Design the lower shell of a 98 g folding quadcopter; 200,000 a year. Datum: floor z 0, nose toward -y, centreline x 0.

- Rear arms turn at (±24, 39) on cups of 6.6 mm bore, rims at z 10.5. They stand 31.5° aft of abeam and fold 120° forward. Their necks are 8 mm wide, with undersides at z 12. Each knuckle has a cam, 4.5 to 5.6 mm radius, z 10.5 to 14.5; the arm must click at both ends. Thrust is 0.42 N, 70 mm out.
- The upper shell rests at z 31.2 ahead of y -11; its ears cover the hinges at z 19.2. Each ear has a 1.9 mm screw hole at (±22.3, 46.9), widened to 3.5 mm for the lowest 0.8 mm, and a 2.5 mm dowel hole at (±18, 24.8).
- Screws of 1.4 mm go up into the canopy at (±6, -33), through both shells, and at (±8, 35), through the upper one alone; the driver reaches these through the floor.
- A battery, 29.3 mm wide, slides in from the tail with its underside at z 19. Its plug, 8 x 6 mm, is centred at (0, -11.8, 23.6).
- Video board: 23.6 x 32 mm, centre (0, 8), underside z 8.7; it runs warm. Its 1.6 mm holes are at (±8.6, 2.8) for screws and at (±9.6, 21.2) for pegs.
- Ground camera at (0, -23), barrel 6.2 mm.
- Camera cradle: stem 10 mm wide, underside z 10.2, through the front at y -45. Two 1.4 mm screws go up into it at (±7.2, -40.4).

The tail stands on the floor.

One piece has to carry two hinges, a battery slide, a board and two cameras, so I mould it in ABS as an open tub with 0.92 mm walls. Its features draw up or down.

Each hinge post is 6.45 mm, which leaves 0.15 mm in the cup, and is hollow, which leaves about 1 mm round the pin. The foot that seats the cup's rim would still be 2 mm thick, so the hollow widens there and leaves 0.9 mm, also toward the slot beside it. A plinth ties this foot to the open stop. Solid, it would be 3 mm thick against walls of 0.92 mm, and would sink and hold up the cycle; a pocket from below leaves 0.9 mm on top and at least as much round the sides. The rib from the foot to the folded stop is as high, and stays 1.2 mm wide all the way: widened to meet the foot, it would sink too. Beside the post stands a leaf 12.5 mm long, tapering from 1.9 to 1.1 mm, over a slot that frees its lower edge. The cam bends it 0.4 mm at both stops and 1.05 mm between, and that makes the click. Blocks cut to the arm's two headings are the hard stops.

The side walls end at z 18.95 and serve as the battery's rails. A bulkhead grips the plug, and two gussets ahead of it take the push of the contacts. The ears sit on ribbed bosses, each pair with a spigot and a dowel. Slots 2.2 mm wide in the floor cool the board, and two feet reach the floor under the tail.

The part in build123d (millimetres):

```python
"""Belly."""

import math
from build123d import *

WALL = 0.9  # of arms, shoulders, hinge posts and gussets
BELLY_WALL = 0.92
DRAFT = 1
RIB_DRAFT = 0.6
PLAY = 0.2  # between mouldings that move or slip together
TOUCH = 0.02  # at a stop or in a cemented seat
SMALL_PILOT = 1.1
SMALL_CLEAR = 1.6
SMALL_HEAD = 3.0
LARGE_PILOT = 1.35
SMALL_BOSS, LARGE_BOSS = 3.2, 4.2
HINGE_X, HINGE_Y = 24, 39
FRONT_Z, REAR_Z = 31, 7
ARM_ANGLE = 31.5  # open, from abeam
FRONT_FOLD, REAR_FOLD = 111, 120
ARM_W = 12
ARM_H = 12
NECK_W, NECK_L, NECK_Z = 8, 15.5, 5
RAMP = (12.5, 19)
KNUCKLE_D = 9
KNUCKLE_Z = 3.5
POST_D, POST_H = 6.45, 2  # the knuckle's cup rides on this post
CAM_R = 5.6
TAB_L = 12.5
TAB_TOP = 11.2
TAB_BLOCK = 2
TAB_ROOT, TAB_TIP = (5.25, 7.15), (5.7, 6.8)  # the detent spring's face and back, from the hinge: it tapers, so that it bends evenly
NOSE_R, NOSE_HALF, NOSE_FLANK, NOSE_ROUND = 4.55, 0.4, 0.65, 0.5  # the cam lifts the nose 0.4 at a stop and 1.05 on its crest
PLINTH = [(-3.2, 0), (4.15, 0), (4.15, 4.6), (2.6, 8), (-1.2, 8), (-3.2, 5.5)]  # under the knuckle
# The hollow under the plinth: a wall inside its sides, and clear of the post's foot and of the screw's boss
PLINTH_CORE = [(-2.3, 3.85), (0.6, 4.62), (3.25, 3.1), (3.25, 4.4), (2, 7.1), (0.6, 7.1), (-0.8, 5.7), (-1.8, 5.7), (-2.3, 5.1)]
PLINTH_RIB = (-4.2, -3)  # ties the post's foot to the block of the spring
SEAT_Z = 0.2  # underside of the floor below a hinge
RIB = 1.1  # at the root of lips and ribs
TAIL_Y = 51
EAR_Z, EAR_T = REAR_Z + ARM_H + PLAY, 1.6  # the plate that carries a rear arm's trunnion
DECK_Z = 31.2
WAIST = 16  # half the width of the body beside the battery
TILT_Y = -60
TILT_Z = 14.2
SENSOR = (8, 2.6)  # camera module: side and thickness of its sensor block
OPTIC = ((6.2, 2.2), (5, 1.6))  # and its two lens barrels
STEM_W = 10
STEM_H = 8
MOUNT_SCREW = (7.2, 19.6)
BELLY_Z, BELLY_FRONT, BELLY_NOSE, BELLY_TAPER = 5.3, -45, 12.1, (-24, -13)
BULKHEAD_Y, RAIL_X, RIM_T = -11.1, 14.1, 1.2  # the battery slides on the tops of the side walls; a rim carries the upper shell
SHOULDER = [(13.5, 22.2), (20.6, 22.2, 1.5), (24.4, 32.2, 3), (29, 36, 1.5), (28.8, 42.5, 1.5), (25.8, 51, 1.5), (13.5, 51)]
SHOULDER_SCREW, SPIGOT = (22.3, 46.9), (3.4, 0.8)  # the ear is screwed on a ribbed boss behind its arm, whose spigot enters it
SHOULDER_STOP = 1.6  # the back of the open stop, from the hinge
SHOULDER_DOWEL, DOWEL_D, SHOULDER_CORE = (18, 24.8), 2.4, (2.2, 5.6)  # and pinned ahead of it; the hollow under the boss
LONG_SCREW = (6, -33)
TAIL_SCREW = (8, 35)
CUP_FLOOR = 1.2
REAR_STOP = (TAB_L, TAB_L + TAB_BLOCK)
FOOT, FOOT_AT = (1.4, 9), (12, 41)
VENT_SLOT, VENT_SLOT_PITCH = 2.2, 3.2
BELLY_VENTS = [(3, -40, 5.5), (3, -15, 4), (7, -4, 10), (7, 11.6, 13.6), (5, 21.4, 3.6), (7, 28, 7), (3, 35.5, 5.6), (7, 44, 9)]
PLUG_GUSSET = 4.2  # takes the push of the battery's contacts
DOWN_CAMERA_Y, CABLE_GATE = -23, (5.5, 12)
TIE = 1.2
PACK_Z = 19
CHARGE_BOARD = (26.8, 11.6, 0.8)
CHARGE_Z = 2
VIDEO_BOARD, VIDEO_Y, VIDEO_Z = (23.6, 32, 0.8), 8, 8.7
VIDEO_SCREWS, VIDEO_PEGS = [(-8.6, -5.2), (8.6, -5.2)], [(-9.6, 13.2), (9.6, 13.2)]
PEG_D = 1.5
POWER_SOCKET = (7, 6, 3.6)
POWER_PLUG = (8, 5.2, 6)


def sin(degrees):
    return math.sin(math.radians(degrees))


def tan(degrees):
    return math.tan(math.radians(degrees))


def outline(corners):
    """A closed wire through corners (x, y) or (x, y, radius)."""
    spots = [Vector(c[0], c[1]) for c in corners]
    ends, edges = [], []
    for k, corner in enumerate(corners):
        at, radius = spots[k], corner[2] if len(corner) > 2 else 0
        back, on = (spots[k - 1] - at).normalized(), (spots[(k + 1) % len(spots)] - at).normalized()
        half = math.acos(max(-1, min(1, back.dot(on)))) / 2
        reach = radius / math.tan(half)
        ends.append((at + back * reach, at + (back + on).normalized() * (radius / math.sin(half) - radius) if radius else None,
                     at + on * reach))
    for k, (start, middle, end) in enumerate(ends):
        if (start - ends[k - 1][2]).length > 1e-6:
            edges.append(Edge.make_line(ends[k - 1][2], start))
        if middle is not None:
            edges.append(Edge.make_three_point_arc(start, middle, end))
    return Wire(edges)


def flipped(corners, x=1, y=1):
    return [(c[0] * x, c[1] * y, *c[2:]) for c in corners]


def both(half):
    """The corners of an outline that is symmetric about x = 0."""
    return [*half, *flipped(half, -1)[::-1]]


def rect(x0, x1, y0, y1, radius=0):
    return [(x0, y0, radius), (x1, y0, radius), (x1, y1, radius), (x0, y1, radius)]


def pad(width, length, radius=0, x=0, y=0):
    return rect(x - width / 2, x + width / 2, y - length / 2, y + length / 2, radius)


def prism(shape, z0, z1, draft=DRAFT, inset=0):
    """An outline, true at z0 and moved in by inset, drawn to z1; it narrows on the way by its draft."""
    wire = shape if isinstance(shape, Wire) else outline(shape)
    if inset:
        wire = wire.offset_2d(-inset, kind=Kind.INTERSECTION)
    way = Vector(0, 0, z1 - z0)
    solid = Solid.extrude(Face(wire).translate((0, 0, z0)), way)
    if draft:
        sides = [f for f in solid.faces() if abs(f.normal_at().Z) < 0.5]
        solid = solid.draft(sides, Plane((0, 0, z0), z_dir=way.normalized()), draft)
    return solid


def peg(x, y, z0, z1, d, draft=DRAFT, tip=None):
    """A round boss or hole of diameter d at z0, drawn to z1."""
    tip = d - 2 * abs(z1 - z0) * tan(draft) if tip is None else tip
    at = Plane((x, y, z0), z_dir=(0, 0, z1 - z0))
    return Solid.make_cylinder(d / 2, abs(z1 - z0), at) if tip == d else Solid.make_cone(d / 2, tip / 2, abs(z1 - z0), at)


def pair(*solids):
    """Features of the left side with their images on the right."""
    return [*solids, *(s.mirror(Plane.YZ) for s in solids)]


def box(x0, x1, y0, y1, z0, z1):
    return prism(rect(x0, x1, y0, y1), z0, z1, 0)


def softened(solid, side, radius):
    """The solid with the edges of its top (1) or bottom (-1) rounded."""
    return solid.fillet(radius, solid.faces().sort_by(Axis.Z)[-1 if side > 0 else 0].edges())


def at_hinge(end, *solids):
    """Features drawn about a hinge, with y away from the body's middle, put at both front (-1) or rear (1) hinges."""
    turned = solids if end > 0 else [s.mirror(Plane.XZ) for s in solids]
    return pair(*(s.translate((HINGE_X, end * HINGE_Y, REAR_Z if end > 0 else FRONT_Z)) for s in turned))


def beside_arm(heading, side, span=0):
    """All that lies beyond one side of an arm, a span along it, when the arm has that heading: what a stop is cut from."""
    low = NECK_Z * min(1, max(0, (RAMP[1] - span) / (RAMP[1] - RAMP[0])))
    reach = TOUCH + (ARM_W - NECK_W / 2 if span > NECK_L else NECK_W / 2 - low * tan(DRAFT) - (low + WALL - SEAT_Z) * tan(RIB_DRAFT))
    return prism(flipped(rect(-30, 30, reach, 30), 1, side), SEAT_Z, 20, RIB_DRAFT).rotate(Axis.Z, heading)


def detent_slot():
    back, front, nose = -TAB_ROOT[1] - 1, PLINTH_RIB[0], 1 - NOSE_R
    return prism([(back, -TAB_L), (front, -TAB_L), (front, -2), (nose, -1.2), (nose, 2), (front, 3), (back, 3)], SEAT_Z, KNUCKLE_Z, 0)


def detent_spring(fold):
    """A leaf that stands over a slot and is fast at its far end; its nose fills what the arm's swing leaves of the cam's gap."""
    (face, back), root, end = TAB_TIP, -TAB_L - 0.5, NOSE_HALF + CAM_R * sin(fold - FRONT_FOLD)
    nose = [(-face, -NOSE_HALF - NOSE_FLANK), (-NOSE_R, -NOSE_HALF, NOSE_ROUND), (-NOSE_R, end, NOSE_ROUND), (-face, end + NOSE_FLANK)]
    return prism([(-TAB_ROOT[1], root), (-TAB_ROOT[0], root), *nose, (-back, end + NOSE_FLANK)], SEAT_Z, TAB_TOP, 0.5)


def hinge_post():
    seat, top = KNUCKLE_Z - 0.1, KNUCKLE_Z + POST_H
    pin, tip = peg(0, 0, seat, top - 0.3, POST_D, 0), peg(0, 0, top - 0.3, top, POST_D, 45)
    rib = prism(rect(*PLINTH_RIB, -TAB_L - TAB_BLOCK / 2, 0), SEAT_Z, KNUCKLE_Z - 0.3)
    return peg(0, 0, SEAT_Z, seat, KNUCKLE_D - 0.4).fuse(pin, tip, rib)


def post_core():
    return peg(0, 0, SEAT_Z, KNUCKLE_Z + POST_H - WALL, POST_D - 2 * WALL)


def foot_core():
    """Widens the post's hollow in its foot, to a wall's distance from the outside, the cup's seat and the detent's slot."""
    return peg(0, 0, SEAT_Z, KNUCKLE_Z - 0.1 - WALL, KNUCKLE_D - 0.4 - 2 * WALL) & box(1 - NOSE_R + WALL, 9, -9, 9, 0, 9)


def folded_stop(fold, span, wall_x, top):
    block = prism(rect(wall_x - HINGE_X - 0.6, 0, -span[1], -span[0]), SEAT_Z, top, RIB_DRAFT)
    return block & beside_arm(ARM_ANGLE - fold, -1, span[1])


def open_stop(block):
    """What is left of a block beside the open arm and its cam, on a plinth that ties it to the post's foot."""
    plinth = prism(PLINTH, SEAT_Z, KNUCKLE_Z - 0.3)
    return ((block & beside_arm(ARM_ANGLE, 1)) - peg(0, 0, SEAT_Z, 20, 2 * CAM_R + 0.5, -RIB_DRAFT)) + plinth


def on_board(spots, y):
    return [(p[0], p[1] + y) for p in spots]


def board_seats(screws, pegs, floor, z, thickness):
    return [*(peg(x, y, z, floor, SMALL_BOSS, -DRAFT) for x, y in screws), *(peg(x, y, z, floor, PEG_D + 1.1, -DRAFT) for x, y in pegs),
            *(peg(x, y, z, z + thickness + 0.4, PEG_D, 3) for x, y in pegs)]


def behind_bulkhead(gap=0):
    """All behind the belly's bulkhead and above its rear walls."""
    return prism(rect(-50, 50, BULKHEAD_Y + gap - (50 - DECK_Z) * tan(RIB_DRAFT), 80), 50, EAR_Z, RIB_DRAFT)


def tub(wall=0):
    corners = both([(BELLY_NOSE, BELLY_FRONT, 2), (BELLY_NOSE, BELLY_TAPER[0], 6), (RAIL_X, BELLY_TAPER[1], 4), (RAIL_X, TAIL_Y, 2)])
    return softened(prism(corners, DECK_Z, BELLY_Z + wall, inset=wall - (DECK_Z - EAR_Z) * tan(DRAFT)), -1, 1.6 - wall)


def power_plug_z():
    return PACK_Z + CHARGE_Z + CHARGE_BOARD[2] + POWER_SOCKET[2] / 2


def belly_notch(x0, x1, y, z):
    return prism(rect(x0, x1, y - 1.6, y + 1.6), z, DECK_Z + 1, -RIB_DRAFT)


def stem_notch():
    return belly_notch(-STEM_W / 2 - 0.05, STEM_W / 2 + 0.05, BELLY_FRONT, TILT_Z - STEM_H / 2)


def pack_mouth():
    return box(WALL - WAIST + 0.2, WAIST - WALL - 0.2, BULKHEAD_Y + 1, 70, PACK_Z - 0.05, 40)


def shoulder_wall():
    """About the left rear hinge: its floor, the wall behind its arm, and the two bosses under the ear, ribbed to walls and stops."""
    corners = [(x - HINGE_X, y - HINGE_Y, *r) for x, y, *r in SHOULDER]
    (x, y), pin = ((p[0] - HINGE_X, p[1] - HINGE_Y) for p in (SHOULDER_SCREW, SHOULDER_DOWEL))
    top, inner, rear = EAR_Z - REAR_Z, corners[0][0], TAIL_Y - HINGE_Y
    block = prism(corners, SEAT_Z, top, RIB_DRAFT)
    room = prism(corners, SEAT_Z + WALL, top, -RIB_DRAFT, WALL + 0.25)
    wall = (block - room) & beside_arm(ARM_ANGLE, 1) & prism(rect(inner, 20, y - TIE / 2, 20), SEAT_Z, top, RIB_DRAFT)
    stop = open_stop(block & prism(rect(SHOULDER_STOP, 20, 3, 20), SEAT_Z, top, RIB_DRAFT))
    webs = rect(inner, SHOULDER_STOP + 0.5, y - TIE / 2, y + TIE / 2), rect(x - TIE / 2, x + TIE / 2, y, rear - 0.5)
    ribs = [prism(web, SEAT_Z, top, RIB_DRAFT) for web in webs]
    bosses = [peg(x, y, top, SEAT_Z, LARGE_BOSS, -RIB_DRAFT), peg(*pin, top, SEAT_Z, DOWEL_D + 0.6, -RIB_DRAFT)]
    lining = prism(rect(inner, RAIL_X - HINGE_X + 0.12, corners[0][1], y), SEAT_Z, top, 0.5)
    return prism(corners, SEAT_Z, SEAT_Z + WALL, RIB_DRAFT).fuse(wall, stop, lining, *ribs, *bosses)


def dowel(x, y, d, height):
    """A pin on a rear shoulder, with its lead-in; the upper shell's ear drops over it."""
    return peg(x, y, EAR_Z, EAR_Z + height - 0.25, d, 0), peg(x, y, EAR_Z + height - 0.25, EAR_Z + height, d, 45)


def belly_cups():
    """The place and the top of the cups for the shell's screws and for the cradle's."""
    return (LONG_SCREW, DECK_Z), ((MOUNT_SCREW[0], TILT_Y + MOUNT_SCREW[1]), TILT_Z - STEM_H / 2)


floor, screws, pegs = BELLY_Z + BELLY_WALL, on_board(VIDEO_SCREWS, VIDEO_Y), on_board(VIDEO_PEGS, VIDEO_Y)
(mount_x, mount_y), mount_z = belly_cups()[1]
with BuildPart() as belly:
    add(tub())
    add(at_hinge(1, shoulder_wall(), hinge_post(), folded_stop(REAR_FOLD, REAR_STOP, RAIL_X, EAR_Z - REAR_Z)))
    add(pair(prism(rect(RAIL_X - 0.5, WAIST, BULKHEAD_Y - BELLY_WALL / 2, SHOULDER[0][1]), EAR_Z, EAR_Z - RIM_T),
             prism(rect(RAIL_X - 0.5, WAIST, BULKHEAD_Y - RIB, BULKHEAD_Y + 0.5), DECK_Z, EAR_Z - RIM_T, 0.5)))
    add(tub(BELLY_WALL), mode=Mode.SUBTRACT)
    add(prism(rect(-20, 20, BULKHEAD_Y - BELLY_WALL, BULKHEAD_Y), DECK_Z, BELLY_Z, -RIB_DRAFT) & tub(WALL / 2))
    add([behind_bulkhead(), pack_mouth()], mode=Mode.SUBTRACT)
    gusset = rect(POWER_PLUG[0] / 2 + 0.25, POWER_PLUG[0] / 2 + 0.25 + WALL, BULKHEAD_Y - PLUG_GUSSET, BULKHEAD_Y - WALL / 2)
    add(pair(prism(gusset, power_plug_z() + 1, floor - 0.2, -0.5)))
    add(pair(prism(pad(*FOOT, 0.5, *FOOT_AT), BELLY_Z + WALL / 2, 0, 2),
             prism(rect(mount_x - RIB / 2, mount_x + RIB / 2, BELLY_FRONT, mount_y), mount_z, floor - 0.2, -0.5) & tub(WALL / 2),
             *(peg(*spot, top, BELLY_Z + WALL / 2, SMALL_HEAD + 2 * BELLY_WALL, -0.5) for spot, top in belly_cups())))
    add(pair(*dowel(*SHOULDER_SCREW, *SPIGOT), *dowel(*SHOULDER_DOWEL, DOWEL_D, EAR_T - 0.1)))
    add(at_hinge(1, detent_slot(), post_core(), foot_core(), prism(PLINTH_CORE, SEAT_Z, KNUCKLE_Z - 0.3 - WALL)), mode=Mode.SUBTRACT)
    add(at_hinge(1, detent_spring(REAR_FOLD)))
    add(board_seats(screws, pegs, floor, VIDEO_Z, VIDEO_BOARD[2]))
    fence = pad(SENSOR[0] + 0.1, SENSOR[0] + 0.1, 0, 0, DOWN_CAMERA_Y)
    add(prism(fence, floor + 4.2, floor, -DRAFT, -RIB) - prism(fence, floor + OPTIC[0][1], floor + 5, -DRAFT)
        - peg(0, DOWN_CAMERA_Y, floor, floor + 5, OPTIC[0][0] + 0.3, 0))
    add([stem_notch(), belly_notch(-3.05, 3.05, BULKHEAD_Y, power_plug_z() - POWER_PLUG[2] / 2),
         *pair(belly_notch(*CABLE_GATE, BULKHEAD_Y, VIDEO_Z + 7)), belly_notch(-1.2, 1.2, BULKHEAD_Y, VIDEO_Z + 7)], mode=Mode.SUBTRACT)
    for (x, y), top in belly_cups():
        add(pair(peg(x, y, top - CUP_FLOOR, BELLY_Z, SMALL_HEAD, -0.5), peg(x, y, top, top - CUP_FLOOR, SMALL_CLEAR, 0)),
            mode=Mode.SUBTRACT)
    add(pair(peg(*SHOULDER_SCREW, EAR_Z + SPIGOT[1], EAR_Z - 5.2, LARGE_PILOT, 0),
             peg(*SHOULDER_SCREW, REAR_Z + SEAT_Z, REAR_Z + SHOULDER_CORE[1], SHOULDER_CORE[0])), mode=Mode.SUBTRACT)
    add([peg(x, y, VIDEO_Z, BELLY_Z, SMALL_PILOT, 0) for x, y in screws], mode=Mode.SUBTRACT)
    with BuildSketch(Plane.XY.offset(BELLY_Z)):
        with Locations((0, DOWN_CAMERA_Y)):
            Circle(OPTIC[1][0] / 2 + 0.1)
        with Locations(*both([TAIL_SCREW])):
            Circle(2.4)
        for count, y, length in BELLY_VENTS:
            with Locations((0, y)):
                with GridLocations(VENT_SLOT_PITCH, 0, count, 1):
                    SlotOverall(length, VENT_SLOT, rotation=90)
    extrude(amount=BELLY_WALL, mode=Mode.SUBTRACT)

result = belly.part
```
